Fingers that reach into the open rear of a robot's deck must not meet the lift crank, and this part keeps them off; 1,000 a year. Measured from the crank's front face, its axis and the chassis seat 70 mm below that axis, the crank's pin circles at 30 mm radius, the rod's eye round it has a 17 mm radius, and neither reaches more than 22 mm out from the face; the rod, 22 mm high, runs off forward and its middle rises to 107 mm above the seat at -45 mm; a fixed housing 134 mm across ends 2.5 mm behind the face. The deck is open back to +93 mm along. The chassis has two M4 threads 46 mm out, in bosses 11 mm across, at -20 and +40 mm along, and a cable saddle needs an M4 thread on top, 22 mm out and +40 mm along. A leaning hand may press with 150 N.

The moving parts need cover from above and from the open side; the housing closes the third. One piece of 3 mm DC01, laser-cut and folded three times, does both: a roof with a flap at its rear end, a wall and a foot turned outward, where a screwdriver reaches it.

The rod's eye rises to 70 + 30 + 17 = 117 above the seat. The roof's underside is at 123, so 6 mm remain there, and over 4 above the rod at the front end. The wall stands 34 out, 12 clear of the pin's end. Over some 80 mm the roof's edge faces the housing at 2.5, too narrow for a finger. A plain rear end would stand open 34 wide at +67, and the eye comes to 30 + 17 = 47, only 20 inside. So the roof ends in a flap folded down, 30 wide, with its inner face at +54 and its lower edge 25 above the seat; it clears the eye by 7 and leaves holes of only some 7 beside the housing and 6 at the wall, where a notch parts it from the wall's bend. Under its edge 25 stay open, but there a finger must reach 123 - 25 = 98 down from the roof and another 23 in to meet the eye. The open front end, and this gap under the flap, are to be checked with a test finger.

It is 112 long. A hand on the roof's edge bends the foot where it leaves the two bosses, and only some 22 mm of it at each carry the load: in 2 mm sheet, 150 x 40.5 / 29.3 = 207 MPa. DC01 may yield from 140, so the sheet is 3 mm, thickened away from the crank and the seat, which gives 150 x 40.5 / 66 = 92 MPa. A 5.4 hole holds a clinch nut for the saddle. It is powder coated.

The model, in build123d:

```python
"""Crank guard. Covers the crank's pin and its rod, which lie under the open rear of the deck.

The origin is on the floor midway between the robot's wheels, with y to the rear and z up: the crank's front face
is at x = 34, its axis at y = 215 and z = 115, and the chassis seat at z = 45."""

from build123d import *

CLEAR = {3: 3.4, 4: 4.5, 5: 5.5, 6: 6.6, 8: 9}  # ISO 273
PAD_Z = 45
GUARD_X, GUARD_Y, GUARD_TOP, GUARD_SCREWS = (34, 68), (170, 282), 171, [(80, 195), (80, 255)]
GUARD_FLAP = (30, 269, 70)  # closes the roof's rear end: its width, its inner face and its lower edge
SHEET = 3  # 2 would yield under a leaning hand
CLINCH_HOLE = 5.4
GUARD_SADDLE = (56, 255)


def discs(points, d, plane=Plane.XY):
    with BuildSketch(plane) as sketch:
        with Locations(*points):
            Circle(d / 2)
    return sketch.sketch


def level(z):
    return Plane.XY.offset(z)


def facing(y):
    """The plane across the robot at y, seen from the front."""
    return Plane.XZ.offset(-y)


def folded(line, plane):
    """The section of a bent sheet, with inside radii of one thickness."""
    points = [Vector(p) for p in line]
    ways = [(b - a).normalized() for a, b in zip(points, points[1:])]
    lefts = [Vector(-way.Y, way.X) * SHEET for way in ways]
    other = [points[0] + lefts[0], *[p + u + v for p, u, v in zip(points[1:], lefts, lefts[1:])], points[-1] + lefts[-1]]
    with BuildSketch(plane) as sketch:
        Polygon(*[(p.X, p.Y) for p in points + other[::-1]], align=None)
        for k, (u, v) in enumerate(zip(ways, ways[1:]), 1):
            inner, outer = (other[k], points[k]) if u.cross(v).Z > 0 else (points[k], other[k])
            fillet(sketch.vertices().sort_by_distance(inner)[0], SHEET)
            fillet(sketch.vertices().sort_by_distance(outer)[0], 2 * SHEET)
    return sketch.sketch


GUARD_FOLD = [(GUARD_X[0], GUARD_TOP - SHEET), (GUARD_X[1], GUARD_TOP - SHEET), (GUARD_X[1], PAD_Z), (GUARD_SCREWS[0][0] + 8, PAD_Z)]
FLAP_FOLD = [(GUARD_FLAP[1] - 3 * SHEET, GUARD_TOP - SHEET), (GUARD_FLAP[1], GUARD_TOP - SHEET), GUARD_FLAP[1:]]

with BuildPart() as body:
    extrude(folded(GUARD_FOLD, facing(GUARD_Y[0])), amount=GUARD_Y[1] - GUARD_Y[0], dir=(0, 1, 0))
    with Locations((GUARD_X[0] - 1, GUARD_FLAP[1] - 2 * SHEET, GUARD_TOP - 3 * SHEET)):  # ends the roof, and notches the wall's bend beside the flap
        Box(50, 50, 50, align=(Align.MIN, Align.MIN, Align.MIN), mode=Mode.SUBTRACT)
    extrude(folded(FLAP_FOLD, Plane.YZ.offset(GUARD_X[0])), amount=GUARD_FLAP[0], dir=(1, 0, 0))
    extrude(discs(GUARD_SCREWS, CLEAR[4], level(PAD_Z)), amount=SHEET, mode=Mode.SUBTRACT)
    extrude(discs([GUARD_SADDLE], CLINCH_HOLE, level(GUARD_TOP)), amount=-SHEET, mode=Mode.SUBTRACT)

result = body.part
```
